- Passes the drive between two neighbours in a toy gearbox, slowing it 4.25 to 1 and then 5 to 1.
- Datum: own axis; Z 0 is the gearbox's middle plane.
- Input: PA6 pinion, 8 teeth, module 0.5, 20°, shift +0.5, at 10.65 mm, up to Z 1.4. The crown teeth on the same piece reach up to Z −1.65.
- Output: PA6 wheel, 40 teeth, module 0.5, from Z 1.6 to 5.0, at 12.15 mm.
- A 5.6 mm bush on that wheel's shaft passes Z 0, leaving 9.35 mm of radius.
- Fixed 1.5 mm steel axle; stops at Z −1.2 and 5.6.
- 575 rpm, greased. Stalled, the output mesh carries 6.9 N.
- Yearly need: 100,000.

The ratios settle the teeth: 34 on the wheel and 8 on the pinion. The wheel is 2 mm wide and centred on Z 0, which keeps it 0.65 mm off the crown teeth below and 0.6 mm off the output wheel above. Its 9 mm tip radius clears the bush by 0.35 mm.

The pinion runs from Z 1 to 5.4 and so covers the output wheel's full 3.4 mm width. Its profile is shifted by half a module, which thickens the roots of so few teeth. With 6.9 N on the tip of a single tooth, the root, 0.78 mm thick, sees about 21 MPa, which acetal bears. Acetal also runs well against the PA6 on both sides.

Wheel and pinion are one moulding with a 1.65 mm bore. The wheel's lower web is sunk 0.5 mm, so the gate's scar can't rub on the crown teeth that pass below it. The stop meets only the hub, which isn't sunk and takes no gate.

CAD program (build123d, mm):

```python
"""Middle gear."""

import math
from build123d import *

SLIDE_PLAY = 0.15           # where a moulding turns or slides on drawn or ground steel
GATE_SINK = 0.5             # a gate on a face that runs past something lies this far below it
GEAR_RIM = 1.3
BACKLASH = 0.12             # modules, off each tooth
EDGE_R = 0.4
MODULE = 0.5
PINION_TEETH = 8
MIDDLE_TEETH = 34
PINION_SHIFT = 0.5
PINION_TIP_R = 2.65
MIDDLE_WIDTH = 2
MIDDLE_PINION_END = 5.4
AXLE_D = 1.5
AXLE_BOSS_D = 4
ON_BASE = (Align.CENTER, Align.CENTER, Align.MIN)


def polar(point, radius, angle):
    return point[0] + radius * math.cos(math.radians(angle)), point[1] + radius * math.sin(math.radians(angle))


def gear_outline(module, teeth, shift=0, tip_r=None, root_r=None):
    """Involute teeth of 20 degrees, the first on +X."""
    pressure, pitch_r = math.radians(20), module * teeth / 2
    base_r, root_r = pitch_r * math.cos(pressure), root_r or pitch_r - module * (1.25 - shift)
    tip_r, foot_r = tip_r or pitch_r + module, max(base_r, root_r + 0.1)
    thickness = module * (math.pi / 2 + 2 * shift * math.tan(pressure) - BACKLASH)

    def flank(radius):
        roll = math.acos(min(base_r / radius, 1))
        return math.degrees(thickness / (2 * pitch_r) + math.tan(pressure) - pressure - math.tan(roll) + roll)

    with BuildSketch() as outline:
        with BuildLine():
            for middle in (k * 360 / teeth for k in range(teeth)):
                for side in (-1, 1):
                    points = [polar((0, 0), r, middle + side * flank(r)) for r in (root_r, foot_r, (foot_r + tip_r) / 2, tip_r)]
                    Line(points[:2])
                    ThreePointArc(points[1:])
                Line(polar((0, 0), tip_r, middle - flank(tip_r)), polar((0, 0), tip_r, middle + flank(tip_r)))
                Line(polar((0, 0), root_r, middle + flank(root_r)), polar((0, 0), root_r, middle + 360 / teeth - flank(root_r)))
        make_face()
    return outline.sketch


def pinion_outline(root_r=None):
    return gear_outline(MODULE, PINION_TEETH, PINION_SHIFT, PINION_TIP_R, root_r)


def layer(sketch, start, end, taper=0, mode=Mode.ADD):
    """Extrudes a sketch from one level to another; with a taper it narrows on the way."""
    way = (0, 0, math.copysign(1, end - start))
    with BuildPart() as slab:
        extrude(Pos(0, 0, start) * sketch, amount=abs(end - start), dir=way)
        if taper:
            draft(slab.faces() - slab.faces().filter_by(Plane.XY), Plane((0, 0, start), z_dir=way), taper)
    add(slab.part, mode=mode)


def post(places, diameter, start, end, taper=0, mode=Mode.ADD):
    """Round bosses or holes; with a taper they narrow from start to end."""
    height = abs(end - start)
    with Locations(*[Location((*place, start), (0 if end > start else 180, 0, 0)) for place in places]):
        if taper:
            Cone(diameter / 2, diameter / 2 - height * math.tan(math.radians(taper)), height, align=ON_BASE, mode=mode)
        else:
            Cylinder(diameter / 2, height, align=ON_BASE, mode=mode)


def wheel_web(hub_d, teeth):
    """The ring between hub and rim of one of the gearbox's wheels."""
    with BuildSketch() as ring:
        Circle(MODULE * (teeth / 2 - 1.25) - GEAR_RIM)
        Circle(hub_d / 2, mode=Mode.SUBTRACT)
    return ring.sketch


with BuildPart() as gear:
    extrude(gear_outline(MODULE, MIDDLE_TEETH), amount=MIDDLE_WIDTH / 2, both=True)
    layer(wheel_web(AXLE_BOSS_D + 2 * EDGE_R, MIDDLE_TEETH), -MIDDLE_WIDTH / 2, GATE_SINK - MIDDLE_WIDTH / 2, mode=Mode.SUBTRACT)
    layer(pinion_outline(), MIDDLE_WIDTH / 2, MIDDLE_PINION_END)
    post([(0, 0)], AXLE_D + SLIDE_PLAY, -MIDDLE_WIDTH / 2, MIDDLE_PINION_END, mode=Mode.SUBTRACT)

result = gear.part
```
